A shallow jewellery tray in a bedside cabinet needs a front board that joins its box, carries a decorative sheet 2 mm thick and takes a 200 N pull; 6,000 a year. It shuts against rails 68 mm apart in height, in a 520 mm wide opening, between drawer fronts that stand 15 mm proud of the rails and 92 mm apart. From the middle of its lower edge, the tray's 12 mm sides have outer faces at 240.5 mm and end in tails 5.6 mm long, 10.3 mm thick at the shoulder, flaring inwards at 14 degrees; these slide in from below and reach up to 58.5 mm. A 4 mm tray floor has its underside at 10.5 mm and enters by 5.5 mm, and two M4 handle screws pass at 48 mm either side, 37 mm up.

The board is 516 × 72 mm, which leaves 2 mm at each end of the opening and 10 mm to the drawer fronts, and laps each rail by 2 mm. MDF 12 mm thick plus the 2 mm sheet ends 1 mm behind the drawer fronts, so the sheet's edge is sheltered.

All joints are routed from the back. Each side gets a slot 6 mm deep, half the thickness, open at the lower edge. An 8 mm straight cutter forms its outer wall and a 14 degree cutter undercuts the inner one, so a pull locks the tail instead of only loading glue. The mouth is 10.5 mm, with 0.2 mm of play for glue.

The floor's groove is 4.4 high and 6 deep. The handle holes are 4.5 mm. The board is painted white, since its edges show.

CAD program (OpenSCAD, mm):

```openscad
// Tray front.

$fn = 96;
eps = 0.01;

WIDTH = 660;
FRAME_W = 70;
REVEAL = 2;
BAND_H = 72;
FRONT_W = WIDTH - 2 * (FRAME_W + REVEAL);
PULL_RISE = 10;
PULL_CENTRES = 96;
BOSS_DROP = 9;
M4_CLEAR = 4.5;
BOX_W = 457;
PLY = 12;
TAIL_DEEP = 6;
TAIL_ANGLE = 14;
TAIL_STOP = 8;
FIT = 0.4;
SLOT_D = 8;
UNDERCUT_D = 10;
FLARE = tan(TAIL_ANGLE);
BOX_X = (BOX_W + PLY) / 2;
SLOT_X = BOX_W / 2 + PLY - SLOT_D / 2;
UNDERCUT_X = (BOX_W + UNDERCUT_D) / 2;
front_h = BAND_H;
front_t = 12;
under = 10.5;
bottom_t = 4;
top = 66.5;
PULL_Z = BAND_H / 2 + PULL_RISE;
PULL_SCREWS = [for (x = [-PULL_CENTRES / 2, PULL_CENTRES / 2]) [x, PULL_Z - BOSS_DROP]];
HANDS = [-1, 1];  // left, right

// A round-topped slot in the back face, open at the lower edge; it widens with depth by the angle.
module slot(x, mouth, angle) {
    hull()
        for (z = [0, top - TAIL_STOP])
            translate([x, -TAIL_DEEP, z])
                rotate([-90, 0, 0])
                    cylinder(
                        h = TAIL_DEEP + eps,
                        r1 = mouth / 2 + TAIL_DEEP * tan(angle),
                        r2 = mouth / 2 - eps * tan(angle)
                    );
}

// The origin is the middle of the back face's lower edge. The sides slide in from below, into slots undercut inboard.
module box_front() {
    difference() {
        translate([-FRONT_W / 2, -front_t, 0])
            cube([FRONT_W, front_t, front_h]);
        for (h = HANDS) {
            slot(h * SLOT_X, SLOT_D, 0);
            slot(h * UNDERCUT_X, UNDERCUT_D - 2 * TAIL_DEEP * FLARE, TAIL_ANGLE);
        }
        // groove
        translate([-BOX_X, -TAIL_DEEP, under])
            cube([2 * BOX_X, TAIL_DEEP + eps, bottom_t + FIT]);
    }
}

module screw_holes() {
    for (p = PULL_SCREWS)
        translate([p[0], eps, p[1]])
            rotate([90, 0, 0])
                cylinder(h = front_t + 2 * eps, d = M4_CLEAR);
}

difference() {
    box_front();
    screw_holes();
}
```
